Three identical slides, 120° apart, steady a turning steel bar in a lathe. Design the slide. Distances run from the spindle axis with the slide fully in.

- It touches bars of 3 to 45 mm, at up to 60 m/min with hand oiling, and must not score them.
- Guide: a channel 16 mm wide and 4 mm deep, with 1 mm radii along its floor, from 35 to 60 mm.
- A fixed stud crosses at 47 mm. Its neck is 8.4 mm wide and 12 mm along the slide, with 1 mm corners. Its head, 16 x 19 mm with a 0.2 mm root radius, clamps the slide with 6.3 kN, 9 mm above the channel's floor.
- An M5 screw runs along the slide through the stud, 4.5 mm above the floor. Its 8 mm shoulder pushes the slide's outer end at 61 mm. The screw must not bend when the stud twists by 0.6°.
- Working load: 500 N outward.
- Quantity: 6,000 a year.

Brass is softer than the bar and runs on it with oil, and drawn C360 flat, 9 mm thick, already has the two clamping faces. Only the outline, slot, bevels and end hole are cut.

Square ends would meet around a 9.2 mm bar, so the tip is pointed to 120° and comes within 0.3 mm of the axis. Its 1 mm land touches on a line when new and has to bed in; over its full width it then carries 500 / 9 = 56 MPa.

The width of 15.9 mm leaves 0.1 mm of play. Bevels of 1 mm clear the channel's corner radii. The slot is 8.5 mm wide, from 7 to 57 mm, which gives 31 mm of travel before its inner end meets the stud. Its outer end has 3 mm corners instead of a full round, which leaves 2.4 mm of inward travel, but only while the other two slides are drawn back: fully in, the flanks of the three already meet. If all three wear alike, each can lose 1.5 - 0.3 = 1.2 mm before they no longer reach a 3 mm bar. A 0.3 mm bevel clears the radius under the stud's head.

The end wall is 4 mm thick. Its 6.4 mm hole leaves the screw free when the stud twists, with 1.3 mm of brass on each side.

The part in FreeCAD (millimetres):

```python
"""Finger: the slide, with its origin on the spindle axis when fully in.

Drawn upside down: its top, at Z = 9, lies on the channel's floor, and the stud's head presses on its underside, at Z = 0.
"""

import math
import FreeCAD as App
import Part
from FreeCAD import Vector

CHANNEL_W = 16
CHANNEL_R = 1
SIDE_PLAY = 0.1
FINGER_L, FINGER_W = 61, CHANNEL_W - SIDE_PLAY
FINGER_T = 9
FINGER_BEVEL = CHANNEL_R
TIP_ANGLE, TIP_LAND = 120, 1
SLOT_W, SLOT_FROM = 8.5, 7
END_WALL, SLOT_CORNER_R = 4, 3  # the slot's outer end is squarer, for the stud's neck
SLOT_BEVEL = 0.3  # clears the radius under the stud's head
SCREW_HOLE = 6.4  # the screw is still free in it when the stud's neck has caught in the slot
SLOT_L = FINGER_L - END_WALL - SLOT_FROM
EPS = 1e-4


def finger_outline():
    """Corners of the finger, anticlockwise from the tip."""
    rise = 1 / math.tan(math.radians(TIP_ANGLE / 2))
    side = [(TIP_LAND / 2, rise * TIP_LAND / 2), (FINGER_W / 2, rise * FINGER_W / 2), (FINGER_W / 2, FINGER_L)]
    return side + [(-x, y) for x, y in reversed(side)]


def slot_outline():
    """Wire of the slot: round at the tip end, rounded corners at the outer end."""
    r = SLOT_W / 2
    low, end = SLOT_FROM + r, SLOT_FROM + SLOT_L
    flat, high = r - SLOT_CORNER_R, end - SLOT_CORNER_R
    mid = SLOT_CORNER_R * math.sqrt(0.5)
    return Part.Wire([
        Part.Arc(Vector(-r, low, 0), Vector(0, SLOT_FROM, 0), Vector(r, low, 0)).toShape(),
        Part.LineSegment(Vector(r, low, 0), Vector(r, high, 0)).toShape(),
        Part.Arc(Vector(r, high, 0), Vector(flat + mid, high + mid, 0), Vector(flat, end, 0)).toShape(),
        Part.LineSegment(Vector(flat, end, 0), Vector(-flat, end, 0)).toShape(),
        Part.Arc(Vector(-flat, end, 0), Vector(-flat - mid, high + mid, 0), Vector(-r, high, 0)).toShape(),
        Part.LineSegment(Vector(-r, high, 0), Vector(-r, low, 0)).toShape(),
    ])


corners = [Vector(x, y, 0) for x, y in finger_outline()]
finger = Part.Face(Part.makePolygon(corners + corners[:1])).extrude(Vector(0, 0, FINGER_T))
finger = finger.cut(Part.Face(slot_outline()).extrude(Vector(0, 0, FINGER_T)))

# long outer edges of the top
side_edges = [
    e for e in finger.Edges
    if abs(e.CenterOfMass.z - FINGER_T) < EPS and abs(abs(e.CenterOfMass.x) - FINGER_W / 2) < EPS
]
finger = finger.makeChamfer(FINGER_BEVEL, side_edges)

# rim of the slot on the underside
slot_edges = [
    e for e in finger.Edges
    if abs(e.CenterOfMass.z) < EPS
    and abs(e.CenterOfMass.x) < SLOT_W / 2 + EPS
    and SLOT_FROM - EPS < e.CenterOfMass.y < SLOT_FROM + SLOT_L + EPS
]
finger = finger.makeChamfer(SLOT_BEVEL, slot_edges)

# screw hole, at the centroid of the end face
end_face = max(finger.Faces, key=lambda f: f.CenterOfMass.y)
finger = finger.cut(
    Part.makeCylinder(SCREW_HOLE / 2, END_WALL + SLOT_W / 2, end_face.CenterOfMass, Vector(0, -1, 0))
)

result = finger
Part.show(result)
```
